Needed twice a year, this bar carries a 3.4 kg laser scanner far ahead of an orchard vehicle. From its front end, it crosses two 40 mm wide body rails at 640 and 1,760 mm, each with a slot that takes an M6 screw from above, and desk supports meet its inner side at 1,440 and 1,640 mm, each with an M8 thread in its end. A second bar of equal stiffness lies on top over the first 940 mm, held by M6 screws at 160, 440 and 880 mm, and scanner brackets grip both sides with M6 screws at 20 and 75 mm. Someone may lean on the scanner with 300 N, 120 mm ahead of the front end, and everything stands in the rain.

Brackets on both sides, a bar on top and rails below all want slots, so the boom is 40 x 40 mm slotted profile in anodised 6063-T6. It is sawn to 1,780 mm, which carries it 20 mm past the rear rail's centreline.

The hand and the scanner make 333 N at 760 mm from the front rail, or 253 N m. The bar on top takes half there. Its last screw sits 240 mm further back, and from there the boom alone carries 253 x 880 / 1,120 = 199 N m. With a section modulus of 5.9 cm³ that is 34 MPa. At the rear rail the boom lifts with about 230 N, which one M6 screw holds easily.

Over each rail a 6.6 mm hole goes down through the core. At the desk supports 9 mm holes go through sideways, for M8 screws from the outer side. Every hole has a 14 mm bore, 5 mm deep, that lets the head in to the slot floor. No head stands proud, so the second bar can lie flat on top.

The part in CadQuery (millimetres):

```python
"""Boom. It lies along Z about its middle: the front end is at z = -890, the top looks to +Y and the inner side, where the desk supports meet it, to +X."""

import cadquery as cq

P = 40
SLOT_W, LIP, SLOT_DEPTH = 8.2, 4.5, 11
CAVITY_W, CAVITY_DEPTH, SLOT_FLOOR_W = 20, 8, 14.5
CORE_D = 6.8
CORNER_R, VOID_D, VOID_AT = 4, 5.6, 14.5
HEAD_BORE, HEAD_BORE_DEPTH = 14, 5  # opens the slot's lips for a screw head
CLEAR = {6: 6.6, 8: 9}
BODY = 1160
RAIL_AT = (BODY - P) / 2
BOOM_Y = (-1200, 580)
BEARER_Y = (240, 440)
BOTH = (-1, 1)
BOOM_MID = sum(BOOM_Y) / 2
length = BOOM_Y[1] - BOOM_Y[0]

rail = (
    cq.Workplane("XY")
    .box(P, P, length)
    .edges("|Z")
    .fillet(CORNER_R)
    .faces(">Z")
    .workplane()
    .hole(CORE_D)
    .faces(">Z")
    .workplane()
    .rect(2 * VOID_AT, 2 * VOID_AT, forConstruction=True)
    .vertices()
    .hole(VOID_D)
)

# A slot on each outer side
floor, shoulder, lip = P / 2 - SLOT_DEPTH, P / 2 - CAVITY_DEPTH, P / 2 - LIP
half = [(floor, SLOT_FLOOR_W / 2), (shoulder, CAVITY_W / 2), (lip, CAVITY_W / 2), (lip, SLOT_W / 2), (P / 2, SLOT_W / 2)]
slot = (
    cq.Workplane("XY")
    .polyline([(x, -y) for x, y in half] + half[::-1])
    .close()
    .extrude(length / 2, both=True)
)
for angle in (0, 90, 180, 270):
    rail = rail.cut(slot.rotate((0, 0, 0), (0, 0, 1), angle))

# Each screw hole runs through the core and out into the far slot.
depth = P - SLOT_DEPTH + 1
rail = (
    rail.copyWorkplane(cq.Workplane("ZX", origin=(0, P / 2, 0)))
    .pushPoints([(s * RAIL_AT - BOOM_MID, 0) for s in BOTH])
    .cboreHole(CLEAR[6], HEAD_BORE, HEAD_BORE_DEPTH, depth)
)
rail = (
    rail.copyWorkplane(cq.Workplane("ZY", origin=(-P / 2, 0, 0)))
    .pushPoints([(y - BOOM_MID, 0) for y in BEARER_Y])
    .cboreHole(CLEAR[8], HEAD_BORE, HEAD_BORE_DEPTH, depth)
)

result = rail
```
